A fitter frees the brake of a hoist motor by pushing a knob on top of it. Your part joins that knob to the yoke inside the cowl. Take the yoke's top face as zero, heights upwards.

- Yoke: 8.2 mm hole through 5 mm of steel, with an M8 nut 6.5 high beneath. A bolt head lies at -14.
- Guard plate: at +7 to +9, with a slot 11.5 wide in which the part swings about 9°.
- Cowl: its outside is at +15.
- Knob: 25 high, Ø15 foot, M8 thread 20 deep. Its top may reach +95.

Freeing the brake takes 8.8 Nm about a line 94 mm below zero, and the hand may need 80 N at most. The part must survive 200 N at the knob's middle. It has to be unscrewed with a spanner before the cowl can come off, so the spanner must reach it from outside. Wet, dusty halls up to 40 °C; 4,000 a year.

The weak point is the lower thread. With the knob's foot at 47 mm the hand pushes 59.5 mm above the yoke, so 200 N gives 11.9 Nm. On the M8 root of 6.47 mm that is 11,900 / 26.5 = about 450 MPa. Mild steel would bend; quenched and tempered 42CrMo4 is at about half its yield.

- **Shank, Ø10 x 47.** This is bright bar left at full size, with only the ends turned. It passes the 11.5 slot with 0.75 mm on each side, and its shoulder seats on the yoke. The hand needs 8.8 Nm / 0.153 m = 58 N before friction.
- **Lower end, M8 x 13.** It goes through yoke and nut, 11.5 mm together, and stays 1 mm off the bolt head.
- **Upper end, M8 x 18.** A neck of Ø6.4 x 2 lets the thread run out, so the knob seats on the shoulder.
- **Flats, 9 across and 10 long.** They lie just under the knob, 22 mm above the cowl, where a spanner reaches them.

The part in build123d (millimetres):

```python
"""Lever."""

from build123d import *

LEVER_D, LEVER_L, FLATS_AF, FLATS_L = 10, 47, 9, 10
LEVER_FOOT = 13
LEVER_TIP = 18
NECK_R = 3.2
NECK_W = 2
DOWN = (Align.CENTER, Align.CENTER, Align.MAX)


def outline(*corners):
    """A closed outline through corners (u, v) or (u, v, radius)."""
    with BuildSketch() as sketch:
        with BuildLine():
            Polyline(*[corner[:2] for corner in corners], close=True)
        make_face()
        for u, v, radius in (corner for corner in corners if len(corner) == 3):
            fillet(sketch.vertices().sort_by_distance((u, v))[0], radius)
    return sketch.sketch


def turned(*corners, mode=Mode.ADD):
    """Revolves an outline of (r, z) about z."""
    revolve(Plane.XZ * outline(*corners), Axis.Z, mode=mode)


r, top = LEVER_D / 2, LEVER_L + LEVER_TIP
with BuildPart() as part:
    turned((0, -LEVER_FOOT), (3.2, -LEVER_FOOT), (4, 0.8 - LEVER_FOOT), (4, 0), (r, 0), (r, LEVER_L),
           (NECK_R, LEVER_L), (NECK_R, LEVER_L + NECK_W), (4, LEVER_L + NECK_W), (4, top - 0.8), (3.2, top), (0, top))
    with Locations((0, 0, LEVER_L)), PolarLocations(FLATS_AF / 2 + 1, 2):
        Box(2, LEVER_D, FLATS_L, align=DOWN, mode=Mode.SUBTRACT)

result = part.part
```
